We need a cover for the screw heads and bearing caps at both ends of a robot's waist joint. It keeps fingers and sleeves off them and carries no load except knocks. 200 a year, two per robot; one shape should fit both ends.

Datum: joint axis on the ear's outer face, x outward, z up.

- The ear is round below, with a 34 mm radius about the axis, and widens to y = ±41 at the top.
- On one end a cap of 61 mm diameter stands 3 mm proud, with eight screw heads 4 mm higher on a 53 mm circle. On the other end the cap is 58 mm across and 3 mm high, with flush screws.
- M3 threads in the ear: y = ±30, z = 38, 9.5 mm deep.
- The trunk turns above z = 51; stay below it.

The taller end decides the depth: a 3 mm cap and 4 mm heads make 7 mm. The cavity is 9 mm deep, which leaves 2 mm over the heads and suits the flat end too. The piece is symmetric about its middle, so it fits both ends.

At 200 a year a mould is hard to repay, so it is printed in PA12. The body stands 13 mm off the ear and follows its round lower end. The wall there is 2.4 mm, and the cavity clears the cap's edge by 0.7 mm at the closest place.

Toward the top the cavity narrows and leaves solid corners for the two M3 screws. Their heads bear 4 mm above the ear, deep in the cover. The top edge ends at z = 49, under the turning trunk.

The outer edge is rounded by 4 mm, so sleeves slide off. The front has shallow recesses, 2 mm deep, which leave 2 mm of floor over the cavity. The cavity is open at the top, where the edge is notched in the middle.

The model, in CadQuery:

```python
"""Ear cover. The brief's datum, the joint axis on the ear's outer face, lies at x = 57, y = 0, z = 186 here; x and z point the same ways."""

import math
import cadquery as cq

M3_CLEAR, M3_BORE = 3.4, 6.2


def polar(u, v, r, angle):
    return u + r * math.cos(math.radians(angle)), v + r * math.sin(math.radians(angle))


def belt(circles, x):
    """A closed band drawn round circles (y, z, r), counterclockwise, in the YZ plane at x."""
    lines = []
    for (u, v, r), (u2, v2, r2) in zip(circles, circles[1:] + circles[:1]):
        angle = math.degrees(math.atan2(v2 - v, u2 - u) - math.acos((r - r2) / math.hypot(u2 - u, v2 - v)))
        lines.append((polar(u, v, r, angle), polar(u2, v2, r2, angle), angle))
    band = cq.Workplane("YZ", origin=(x, 0, 0)).moveTo(*lines[-1][1])
    for (u, v, r), before, after in zip(circles, lines[-1:] + lines[:-1], lines):
        swept = (after[2] - before[2]) % 360
        band = band.threePointArc(polar(u, v, r, before[2] + swept / 2), after[0]).lineTo(*after[1])
    return band.close()


PITCH_H = 186
YAW_H = 237
EAR_OUT = 57
EAR_COVER_SCREWS = [(y, PITCH_H + 38) for y in (-30, 30)]

side = [(0, PITCH_H - 2, 34), (37, YAW_H - 7, 5), (-37, YAW_H - 7, 5)]
cover = belt(side, EAR_OUT).extrude(13).faces(">X").edges().fillet(4)
cover = cover.cut(belt([(0, PITCH_H - 2, 31.6), (17, YAW_H - 6, 6), (-17, YAW_H - 6, 6)], EAR_OUT).extrude(9))
cover = cover.cut(belt([(0, PITCH_H - 13, 13), (0, PITCH_H + 14, 15)], EAR_OUT + 11).extrude(4))
for s in (1, -1):
    cover = cover.cut(belt([(s * 22, PITCH_H + 8, 3), (s * 24, PITCH_H + 22, 4.5)], EAR_OUT + 11).extrude(4))
cover = cover.cut(belt([(0, YAW_H - 8, 7), (0, YAW_H + 4, 12)], EAR_OUT).extrude(14))
# The screw heads bear 4 mm above the ear's outer face.
cover = (
    cover.copyWorkplane(cq.Workplane("YZ", origin=(EAR_OUT + 13, 0, 0)))
    .pushPoints(EAR_COVER_SCREWS)
    .cboreHole(M3_CLEAR, M3_BORE, 9)
)

result = cover
```
